- Cross joist under the load floor of a 2,000 kg carrier; six lie 222.5 mm apart.
- Datum: the vehicle's centre plane, and the top of the hull that the joists rest on.
- Hull walls stand at ±280 to ±284 mm, with a 40 mm ledge outside each.
- Edge rails run lengthwise at both ends, inner faces at ±427 mm, from 0 to 40 mm high.
- The 4 mm floor sheet lies at 40 mm.
- Load: a full pallet puts 3.6 kN on each joist.
- Two of the six also carry strap eyes at ±370 mm, each pulled down with 5 kN. An eye needs 30 mm of upright wall to lap on.
- Wet and muddy from below.
- 600 a year; mass counts.

Taking all of the 3.6 kN between the hull walls, the moment is 3.6 x 560 / 8 = 252 Nm. A hollow section 30 x 40 x 1.5, set upright, has a modulus of 2.2 cm³ and sees 115 MPa. That is half the yield of S235, so a dearer grade isn't needed.

The straps are the harder case. 5 kN acts 86 mm outside the hull wall: 430 Nm, or 196 MPa, if the edge rail gives no help. What the pallet puts outside the hull walls adds to that and brings it near yield. I count on the edge rail for a share, keep one section for all six, and leave the proof to a load test.

The 40 mm height brings the joist level with the edge rails, so the floor lies flat. The upright sides give the strap eyes their 30 mm lap. The piece is 854 mm long, sawn square to fit between the rails, with no holes. The rails close its ends when welded.

CAD program (FreeCAD, mm):

```python
"""Cross joist, drawn on end.

z runs along the joist from one sawn end, which lies 427 mm from the vehicle's centre plane. x is its width and y its height, both from the middle of the section, 20 mm above the hull's top.
"""

import FreeCAD as App
import Part
from FreeCAD import Vector

BOX_V = 500
FACE = 30
DEPTH = 40
BEARER_WALL = 1.5
FLOOR_V = BOX_V - DEPTH - 3
w = FACE
h = DEPTH
wall = BEARER_WALL
length = 2 * (FLOOR_V - FACE)


def rounded_bar(width, height, radius):
    bar = Part.makeBox(width, height, length, Vector(-width / 2, -height / 2, 0))
    corners = [e for e in bar.Edges if abs(e.CenterOfMass.z - length / 2) < 0.001]
    return bar.makeFillet(radius, corners)


outer = rounded_bar(w, h, 2 * wall)
inner = rounded_bar(w - 2 * wall, h - 2 * wall, wall)

result = outer.cut(inner)
Part.show(result)
```
